This part closes the front of a shaft seal and holds its spring at the right height. Depths are measured inward from the housing's nose face.

- Housing: internal thread M30x1 from 1 to 11.5 mm deep; the nose has a 30.4 mm mouth.
- Disc spring, 25 × 12.2 mm: lies on a pole at 15.5 mm depth and gives 540 N at a fitted height of 1 mm.
- Shaft: 9 mm, turning through the middle. A turning clamp head begins 6 mm in front of the nose.
- A tube is screwed over the nose later; stay within 34 mm diameter.
- Must not work loose, must not carry flux, and must trap no air, as it stands in vacuum.
- Fitted from the front, when the seal is already filled.
- 200 a year.

The spring's height must not depend on how hard the fitter turns. So a 33 mm flange stops on the nose, and the inner face then lies 14.5 mm deep, exactly 1 mm from the pole. The flange also locks the thread. At 20 N·m it is pulled down with about 20 / (0.2 × 0.03) = 3.3 kN, six times the spring's force.

Behind the flange a 2 mm neck lets the thread run out, so the flange seats fully. The inner 3 mm are a plain 27 mm nose that pushes on the spring. The bore of 11 mm clears the shaft by 1 mm all round, and the 3 mm flange leaves 3 mm to the clamp head.

One slot across the front, 3.5 mm wide and 4 mm deep, takes the spanner. It cuts through the flange into the neck, so air in the thread can escape. The piece is turned from 303, which is non-magnetic and gives a clean fine thread.

The model, in CadQuery:

```python
"""Seal retainer.

The part's z starts at its inner face and rises toward the front; the housing's nose face lies at z = 14.5.
The stations (_AT, NOSE_END, POLES_END, MAIN_FRONT) also rise toward the front, but count from a plane 16 mm inside the nose face.
"""

import cadquery as cq

MAIN = (12, 28, 8, 17.1)
MAIN_AT = -61
SPACER_LONG = 6
MAIN_FRONT = MAIN_AT + 2 * MAIN[2] + SPACER_LONG
END_POLE = 5
MID_POLE = 4
MAGNET_THICK = 3
MAGNETS = 4
POLES_AT = MAIN_FRONT + SPACER_LONG
MAGNETS_AT = [POLES_AT + END_POLE + k * (MAGNET_THICK + MID_POLE) for k in range(MAGNETS)]
POLES_END = MAGNETS_AT[-1] + MAGNET_THICK + END_POLE
SPRING_FITTED = 1
SPRING_SEAT = (25.4, 0.5)
RETAINER_AT = POLES_END - SPRING_SEAT[1] + SPRING_FITTED
RETAINER_D, RETAINER_NOSE, RETAINER_BORE, RETAINER_FLANGE, RETAINER_NECK, RETAINER_SLOT = 30, 3, 11, (33, 3), (28.4, 2), (3.5, 4)
NOSE_END = 16
RETAINER_GRIP = NOSE_END - RETAINER_AT
RETAINER_LONG = RETAINER_GRIP + RETAINER_FLANGE[1]

nose = cq.Workplane("XY").circle((MAIN[1] - 1) / 2).extrude(RETAINER_NOSE).faces("<Z").chamfer(0.3)
barrel = (
    cq.Workplane("XY", origin=(0, 0, RETAINER_NOSE))
    .circle(RETAINER_D / 2)
    .extrude(RETAINER_GRIP - RETAINER_NOSE)
    .faces("<Z")
    .chamfer(0.7)
)
flange = (
    cq.Workplane("XY", origin=(0, 0, RETAINER_GRIP))
    .circle(RETAINER_FLANGE[0] / 2)
    .extrude(RETAINER_FLANGE[1])
    .faces(">Z")
    .chamfer(0.4)
)
neck = (
    cq.Workplane("XY", origin=(0, 0, RETAINER_GRIP - RETAINER_NECK[1]))
    .circle((RETAINER_D + 1) / 2)
    .circle(RETAINER_NECK[0] / 2)
    .extrude(RETAINER_NECK[1])
)
# slots for a peg spanner, which also vent the thread
slots = cq.Workplane("XY", origin=(0, 0, RETAINER_LONG - RETAINER_SLOT[1])).box(
    2 * RETAINER_D, *RETAINER_SLOT, centered=(True, True, False)
)

retainer = (
    nose.union(barrel)
    .union(flange)
    .faces(">Z")
    .workplane(origin=(0, 0, RETAINER_LONG))
    .hole(RETAINER_BORE)
    .edges(cq.selectors.RadiusNthSelector(0))
    .chamfer(0.3)
    .cut(neck)
    .cut(slots)
)

result = retainer
```
